The battery of an indoor robot comes out through the belly. This part carries it and closes the opening. Datum: the centre of the opening, on the underside of the 4 mm floor plate, with x along the battery.

- Opening: 216 x 158 mm, with a notch 44 mm wide in the middle of each long side, out to y ±106, for the strap's feet. M4 threads in the plate at (±85, ±100).
- Battery: 208 x 154 x 97 mm, 4.1 kg, resting on two foam strips, 120 x 30 mm, at y ±45, about 4.4 mm thick under load.
- A separate strap holds the battery down and sideways, screwed on from below with M4 at (±10, ±94). This part must hold it lengthwise.
- Allow three times the battery's weight for jolts.
- The ground is 39 mm below the datum; hang down no more than 5 mm. Stay within y ±131, where the wheel openings begin.
- One fitter handles it from underneath, bare-handed. Yearly need: 300.

Lifting a 4 kg battery overhead is easier if the tray guides itself in, so the cradle has two upturned ends that centre it in the opening. They are 150 mm wide and 30 mm high, 210 mm apart inside and 214 outside. That gives the battery 1 mm at each end and the opening 1 mm beyond.

The floor, 204 x 224 mm, overlaps the opening's long sides and carries the four mounting screws there. All eight holes are 4.5 mm for M4.

It is one piece of 2 mm DC01, lasered and bent. At three times the battery's weight each foam strip passes 60 N, 55 mm from the screws: 3.3 N m on a 204 x 2 mm section, or 24 MPa. It hangs only 2 mm below the plate, or 4.2 mm with the button heads of its M4 screws. Cap screws, with heads 4 mm high, would reach 6 mm and break the limit.

Tumbling takes the burrs off every edge for the fitter's hands, and zinc keeps the steel from rusting.

CAD program (FreeCAD, mm):

```python
"""Battery cradle. Its end walls and the strap's legs locate the battery. Origin under its floor, 2 mm below the brief's datum."""

import FreeCAD as App
import Part
from FreeCAD import Vector

SIDES = (-1, 1)
QUARTERS = [(sx, sy) for sx in SIDES for sy in SIDES]
CLEAR = {3: 3.4, 4: 4.5, 5: 5.5, 6: 6.6}  # clearance holes
SHEET = 2  # brackets and trays
EDGE_R = 3
BATTERY_L = 208
BATTERY_PLAY = 1
CRADLE, CRADLE_H, CRADLE_WALL_W, CRADLE_HOLES = (204, 224), 30, 150, (170, 200)  # a door under the base plate
STRAP_HOLES = (20, 188)


def grid(size):
    """The four corners of a centred pattern."""
    return [(sx * size[0] / 2, sy * size[1] / 2) for sx, sy in QUARTERS]


def round_bottomed(half, z, radius):
    """A block from z up to the top of the walls, with its two lower edges along y rounded."""
    block = Part.makeBox(2 * half, CRADLE_WALL_W, CRADLE_H - z, Vector(-half, -CRADLE_WALL_W / 2, z))
    edges = [e for e in block.Edges if e.CenterOfMass.z < z + 0.01 and abs(e.CenterOfMass.x) > half - 0.01]
    return block.makeFillet(radius, edges)


plate = Part.makeBox(CRADLE[0], CRADLE[1], SHEET, Vector(-CRADLE[0] / 2, -CRADLE[1] / 2, 0))
plate = plate.makeFillet(EDGE_R, [e for e in plate.Edges if e.BoundBox.ZLength > SHEET / 2])

# The end walls are bent up with an inside radius of one thickness
wall = BATTERY_L / 2 + BATTERY_PLAY + SHEET / 2
outer = round_bottomed(wall + SHEET / 2, 0, 2 * SHEET)
inner = round_bottomed(wall - SHEET / 2, SHEET, SHEET)
cradle = plate.fuse(outer.cut(inner)).removeSplitter()

holes = [
    Part.makeCylinder(CLEAR[4] / 2, SHEET + 2, Vector(x, y, -1))
    for x, y in grid(CRADLE_HOLES) + grid(STRAP_HOLES)
]
cradle = cradle.cut(holes)

result = cradle
Part.show(result)
```
